The flight electronics of a crop sprayer sit on the flat top of its hub and need a lid against drift and knocks that still lets a few watts of heat out. Four M3 tapped posts, 50 mm high, stand at 34 mm to either side and 68 mm ahead and behind the centre. Battery straps leave 87 mm of width, and there is free length from 85 mm ahead to 87 mm behind. Four 6.3 mm leads enter at the front, 5 and 15 mm to either side of the middle and up to 15 mm above the deck. Two thin leads leave at the rear, 25 to 28 mm to the right as seen from the front, and up to 25 mm high. The cased circuit boards begin 62 mm ahead of the centre. 200 a year.

At 200 a year a folded box beats a moulded one, because it needs no tool. I use 0.8 mm 5052-H32, which takes a 1 mm inside bend, and leave the corners open with reliefs, so nothing is welded.

The box is 86 by 152 mm and 49 mm high. On its posts it hangs 1.8 mm clear of the deck. A notch 42 mm wide and 15 mm high lets the battery leads in, and one of 10 by 27 mm lets the thin leads out. Both have room for a rubber edge strip.

Air passes through 2.5 mm holes: 24 in the front wall, and 16 in the roof in two rows, 63 and 69 mm ahead of the centre. Drops that fall through the roof land in front of the boards, or at worst on the front edge of a case. The rest of the roof stays closed apart from the four screw holes and the bend reliefs, which take 3.3 mm square out of each corner. Drops that enter there fall on bare deck.

CAD program (build123d, mm):

```python
"""Cover. Folded box over the avionics; z = 0 is the underside of its top, the front is -y, and +x is the right as seen from the front."""

from build123d import *

SIDES = (1, -1)
M3_HOLE = 3.2
SLOT_CORNER = 3
COVER_W = 86
COVER_L = 152
COVER_H = 49
COVER_T = 0.8
COVER_BEND = 1
COVER_RELIEF = 1.5
COVER_NOTCH = (42, 15)
AERIAL_NOTCH = (10, 27)
AERIAL_NOTCH_X = 26
VENT_D = 2.5
VENT_PITCH = 8
VENT_COLUMNS = 8
WALL_VENT_Z = (-10, -18, -26)
TOP_VENT_Y = (-69, -63)  # ahead of the boards
POST_X = 34
POST_Y = 68


def corners(size):
    return [(sx * size[0] / 2, sy * size[1] / 2) for sx in SIDES for sy in SIDES]


POSTS = corners((2 * POST_X, 2 * POST_Y))

fold = COVER_T + COVER_BEND
with BuildPart() as cover:
    with BuildSketch():
        Rectangle(COVER_W - 2 * fold, COVER_L - 2 * fold)
    extrude(amount=COVER_T)
    for plane, across, along in ((Plane.XZ, COVER_W, COVER_L), (Plane.YZ, COVER_L, COVER_W)):
        with BuildSketch(plane) as channel:
            with Locations((0, COVER_T)):
                Rectangle(across, COVER_H, align=(Align.CENTER, Align.MAX))
            Rectangle(across - 2 * COVER_T, COVER_H, align=(Align.CENTER, Align.MAX), mode=Mode.SUBTRACT)
            fillet(channel.vertices().group_by(Axis.Y)[-2], COVER_BEND)
            fillet(channel.vertices().group_by(Axis.Y)[-1], fold)
        extrude(amount=along / 2 - fold, both=True)
    with Locations(*[(x, y, COVER_T) for x, y in corners((COVER_W, COVER_L))]):
        Box(2 * (fold + COVER_RELIEF), 2 * (fold + COVER_RELIEF), 2 * (fold + COVER_RELIEF), mode=Mode.SUBTRACT)
    with Locations(*POSTS):
        Hole(M3_HOLE / 2)
    with Locations(*[(0, y) for y in TOP_VENT_Y]):
        with GridLocations(VENT_PITCH, 0, VENT_COLUMNS, 1):
            Hole(VENT_D / 2)
    with BuildSketch(Plane.XZ):  # front wall
        with Locations(*[(0, z) for z in WALL_VENT_Z]):
            with GridLocations(VENT_PITCH, 0, VENT_COLUMNS, 1):
                Circle(VENT_D / 2)
        with Locations((0, COVER_T - COVER_H)):
            RectangleRounded(COVER_NOTCH[0], 2 * COVER_NOTCH[1], SLOT_CORNER)
    extrude(amount=COVER_L, mode=Mode.SUBTRACT)
    with BuildSketch(Plane.XZ):  # rear wall
        with Locations((AERIAL_NOTCH_X, COVER_T - COVER_H)):
            RectangleRounded(AERIAL_NOTCH[0], 2 * AERIAL_NOTCH[1], SLOT_CORNER)
    extrude(amount=-COVER_L, mode=Mode.SUBTRACT)

result = cover.part
```
